Fourteen 10.5 mm balls on a 52 mm circle need even spacing in each row of a wheel bearing, and must stay in this part while the row is handled. With two rows a unit, that is 400,000 pieces a year. Take the plane of the ball centres as zero, and up as away from the other row. The outer ring has a rib of 55.8 mm bore from -4.95 mm downward; in one row the part must be pushed past it from below, and its balls then pressed in from inside. Above the rib the outer raceway opens to 62.6 mm. The inner raceway is 41.4 mm across at its bottom and rises to 50.5 mm at +5.3 mm. The other row's half begins at -8 mm. The part turns at up to 1,050 rpm in grease, from -40 to 120 °C, and carries no wheel load.

Snapping over balls and past a rib calls for a springy plastic, and the numbers call for injection moulding: PA6-GF30.

A ring inside the pitch circle cups the balls from below, and claws outside it close over them from above. Seen along the mould's pull, the two never overlap, so one mould half forms the floors and the other the claws, with no undercut. The surface between them slopes by 3°, and the pocket walls have 1° of draft.

Pockets have a 5.35 mm radius, 0.1 mm larger than the ball's. At the pitch circle 0.87 mm of plastic is left between them. The ring ends at -6.8 mm, which puts 1.45 mm under each pocket and keeps 1.2 mm from the other row's half.

The claws rise 2.4 mm and are 57.2 mm across, so they spring in by 0.7 mm a side at the rib. Their tips taper to 54.6 mm to lead them through.

The part in FreeCAD (millimetres):

```python
"""Cage."""

from math import cos, radians, sin, tan

import FreeCAD as App
import Part
from FreeCAD import Vector

BALL_D = 10.5
BALLS = 14
PITCH_R = 26
CAGE_BORE_R, CAGE_SPLIT_R, CAGE_R = 23.4, 26.3, 28.6  # a ball has to pass a catch of 0.25 a side or more, whichever way it leaves
CAGE_RIB, CLAW_ROOT, CLAW_H = 6.8, 5, 2.4
CLAW_LAND, CLAW_TIP_R = 0.6, 27.3  # the slope between them leads the claws past the hub's rib
POCKET_R, CAGE_DRAFT, SPLIT_DRAFT = BALL_D / 2 + 0.1, 1, 3

ORIGIN, X, Z = Vector(0, 0, 0), Vector(1, 0, 0), Vector(0, 0, 1)


def cage_split(z):
    """Where the cage's ring and posts meet its claws."""
    return Vector(CAGE_SPLIT_R + z * tan(radians(SPLIT_DRAFT)), 0, z)


def on_floor(angle):
    """A point on the pocket's round floor."""
    return Vector(POCKET_R * cos(radians(angle)), 0, POCKET_R * sin(radians(angle)))


def pocketed(outline, turn):
    """A ring with a round-bottomed pocket for each ball, open upward, or downward if turned by 180."""
    bottom, side = Vector(0, 0, -POCKET_R), on_floor(-CAGE_DRAFT)
    rim = side + Vector(BALL_D * sin(radians(CAGE_DRAFT)), 0, BALL_D * cos(radians(CAGE_DRAFT)))
    floor = Part.Arc(bottom, on_floor(-(90 + CAGE_DRAFT) / 2), side).toShape()
    walls = Part.makePolygon([side, rim, Vector(0, 0, rim.z), bottom])
    profile = Part.Face(Part.Wire([floor] + walls.Edges))
    pocket = profile.revolve(ORIGIN, Z, 360).rotated(ORIGIN, X, turn).translated(Vector(PITCH_R, 0, 0))
    pockets = [pocket.rotated(ORIGIN, Z, i * 360 / BALLS) for i in range(BALLS)]
    ring = Part.Face(Part.makePolygon(outline + outline[:1])).revolve(ORIGIN, Z, 360)
    return ring.cut(pockets)


lean, tip = tan(radians(CAGE_DRAFT)), cage_split(CLAW_H)

# the ring cups the balls from below and the claws from above, so nothing is undercut
ring = pocketed(
    [
        Vector(CAGE_BORE_R - CAGE_RIB * lean, 0, -CAGE_RIB),
        cage_split(-CAGE_RIB),
        tip,
        Vector(CAGE_BORE_R, 0, 0),
    ],
    0,
)
claws = pocketed(
    [
        cage_split(-CLAW_ROOT),
        Vector(CAGE_R - CLAW_LAND * lean, 0, 0),
        Vector(CAGE_R, 0, CLAW_LAND),
        Vector(CLAW_TIP_R, 0, CLAW_H),
        tip,
    ],
    180,
)
cage = ring.fuse(claws).removeSplitter()

result = cage
Part.show(result)
```
